Five identical toothed pulleys drive the wrist and forearm of a robot. Each slides onto a 14 mm keyed shaft and must be held there, and its belt must not walk off the open end.
- Pulley: 13.5 mm long, 37 mm over the teeth, with a 42 mm flange at its inner end only.
- Belt: 9 mm wide; its back runs at 40.5 mm diameter.
- Shaft: ends 0.5 mm inside the pulley's outer face, with an M5 thread in its end.
- Screw: M5 button head, 9.5 mm across.
- Belts are changed with the pulleys left on their shafts.
- Runs at up to 3,600 rpm under a cover; a little coolant may get in.
- 2,000 a year.

One plain disc does both jobs. Screwed to the shaft's end it presses on the pulley, because the shaft stops 0.5 mm short. Its rim is also the belt's missing outer flange. The pulley can then stay open at that end, and the belt slips on before the disc does.

The diameter is 42 mm, like the flange at the other end. It stands 0.75 mm above the belt's back all round. A 5.5 mm hole passes the M5 screw.

The thickness is 3.04 mm, since the disc has to bridge from the 9.5 mm screw head to the edge of the 14 mm bore. It is cut by laser from mild steel sheet and zinc plated. Both faces are alike, so it can't be fitted the wrong way round.

CAD program (build123d, mm):

```python
"""Pulley washer."""

from collections import namedtuple
from build123d import *

CENTRE = [(0, 0)]
SHEET = 3.04
Metric = namedtuple("Metric", "pitch core clear head key sink")
METRIC = {3: Metric(0.5, 2.5, 3.4, 5.5, 2.5, 6.5), 4: Metric(0.7, 3.3, 4.5, 7, 3, 8), 5: Metric(0.8, 4.2, 5.5, 8.5, 4, 10),
          6: Metric(1, 5, 6.6, 10, 5, 11), 8: Metric(1.25, 6.8, 9, 13, 6, 15), 10: Metric(1.5, 8.5, 11, 16, 8, 18)}


def disc(radius, at=(0, 0), flats=None):
    with BuildSketch() as sketch:
        with Locations(at):
            Circle(radius)
            if flats:
                Rectangle(3 * radius, 2 * flats, mode=Mode.INTERSECT)
    return sketch.sketch


def pierced(plan, *holes):
    """A plan less round holes, given as (diameter, points)."""
    with BuildSketch() as blank:
        add(plan)
        for d, points in holes:
            with Locations(*[tuple(point)[:2] for point in points]):
                Circle(d / 2, mode=Mode.SUBTRACT)
    return blank.sketch


PULLEY_FLANGE_D = 42


def pulley_washer_blank():
    """It holds a pulley on its shaft, and is the belt's outer flange."""
    return pierced(disc(PULLEY_FLANGE_D / 2), (METRIC[5].clear, CENTRE))


with BuildPart() as washer:
    extrude(pulley_washer_blank(), SHEET)

result = washer.part
```
